A 1.8 kg hood has to stay at whatever angle it is left. It hangs on two pivots, each with two rubbing faces, and this part is one of the rubbing pieces.

- Sits on a 10 mm pin between a painted steel wall and an acrylic cheek, and holds them 2 mm apart.
- The hole in the wall is 10.3 mm across; the one in the cheek is 12 mm.
- Springs press the stack together with 815 N.
- The hood pulls with up to 3.6 N·m, so each face has to hold 0.9 N·m.
- It must move smoothly, without grease and without scratching paint or acrylic.
- The cheek is clear; a 20 mm cap outside it should hide this part.
- 300 a year.

Acetal runs dry against paint and acrylic and starts without a jerk, so I turn a plain ring from acetal bar and face it to thickness.

Its thickness is the 2 mm gap. The bore is 10.2 mm, free on the pin. The outside is 19 mm, as large as the 20 mm cap can hide, because friction torque grows with radius.

On the wall side the mean rubbing radius is 7.5 mm. With a friction coefficient of 0.2 that gives 815 × 0.2 × 7.5 mm = 1.2 N·m, against the 0.9 needed. The coefficient is the weak point of this sum and has to be tested on painted samples.

The cheek side has less area because of its 12 mm hole. The pressure there is 815 / 170 = 4.8 MPa, which acetal carries.

The part in OpenSCAD (millimetres):

```openscad
// Friction washer.

$fn = 96;

HOOD_GAP = 2;
CAP_D = 20;
PIVOT_D = 10;

WASHER_BORE = PIVOT_D + 0.2;
WASHER_D = CAP_D - 1;

eps = 0.01;

// Keeps the cheek off the wall
module friction_washer() {
    difference() {
        cylinder(d = WASHER_D, h = HOOD_GAP);
        translate([0, 0, -eps])
            cylinder(d = WASHER_BORE, h = HOOD_GAP + 2 * eps);
    }
}

friction_washer();
```
